This part hangs a wheel's gearmotor from the end of a rover's leg. Take the gearbox's centre as datum, with x along the leg away from its pivot and y away from the leg.

- Gearbox: 37 mm across, with six M3 threads, 6 mm deep, on a 31 mm circle, the first at 30° from x.
- Its 12 mm shaft boss is off centre. It lies at (7, 0) on rear legs and at (−3.5, 6.1) on front legs.
- Leg: a 12 mm wide bar with M3 bolts at (−11.5, −29.5) and (10.5, −29.5).
- Loads at the tyre, whose middle is 26.5 mm outboard of the plate: 11 N sideways at the ground, up to 84 mm from the bolts, and 14 N upward.

One design is wanted for front, rear, left and right. Forty a year.

Everything lies in one plane, so a flat laser-cut plate is enough, and turning it over gives the other hand.

The front and rear gearboxes are clocked differently. A single slot, 12.4 mm wide, runs from one boss position to the other and saves a second drawing. It still leaves about 2.3 mm of metal to the nearest screw holes, so all six gearbox screws can be used.

The load bends the plate at the leg's bolts: 11 N × 84 mm plus 14 N × 26.5 mm is 1.3 N m. Less the two holes, 28.8 mm of width remains there, and at 3 mm thickness the stress is about 30 MPa, far below the 193 MPa yield of 5052-H32. With 3 mm under their heads, M3 × 8 screws enter the gearbox by 5 of its 6 mm.

The outline is a half disc of 20.5 mm radius round the gearbox, tapering to a foot as deep as the leg.

The model, in OpenSCAD:

```openscad
// Motor plate. Its origin is the gearbox's centre. The slot takes the shaft's boss in the front and in the rear clocking.

$fn = 96;

LEG_WIDTH = 12;
PLATE_HOLES = [166, 188];  // along the leg, for the motor plate
PLATE_THICK = 3;
PLATE_RADIUS = 20.5;
GEARBOX_AT = [177.5, 29.5];  // along the leg, and toward its underside
SHAFT_CLOCK = [120, 0];  // front, rear: the way the off-centre shaft points, from the leg's direction
GEARBOX_CIRCLE = 31;
SHAFT_OFFSET = 7;
BOSS_D = 12;

FOOT_RADIUS = 4;
HOLE_D = 3.2;
eps = 0.01;

along = GEARBOX_AT[0];
under = GEARBOX_AT[1];
bolts = [for (x = PLATE_HOLES) [x - along, -under]];
foot = -under - LEG_WIDTH / 2;

// A rounded corner of the foot; side is -1 for the left one, 1 for the right one.
module foot_corner(x, side) {
    angle = atan2(-foot, side * x - PLATE_RADIUS);  // between the foot and the plate's flank
    translate([x - side * FOOT_RADIUS / tan(angle / 2), foot + FOOT_RADIUS])
        circle(FOOT_RADIUS);
}

module half_disc() {
    intersection() {
        circle(PLATE_RADIUS);
        translate([-PLATE_RADIUS - 1, 0])
            square([2 * PLATE_RADIUS + 2, PLATE_RADIUS + 1]);
    }
}

module outline() {
    hull() {
        foot_corner(bolts[0][0] - 6, -1);
        foot_corner(bolts[1][0] + 6, 1);
        half_disc();
    }
}

module shaft_slot() {
    hull()
        for (angle = SHAFT_CLOCK)
            rotate(angle)
                translate([SHAFT_OFFSET, 0])
                    circle(d = BOSS_D + 0.4);
}

difference() {
    linear_extrude(PLATE_THICK)
        outline();

    translate([0, 0, -eps])
        linear_extrude(PLATE_THICK + 2 * eps) {
            shaft_slot();
            for (i = [0:5])
                rotate(30 + i * 60)
                    translate([GEARBOX_CIRCLE / 2, 0])
                        circle(d = HOLE_D);
            for (bolt = bolts)
                translate(bolt)
                    circle(d = HOLE_D);
        }
}
```
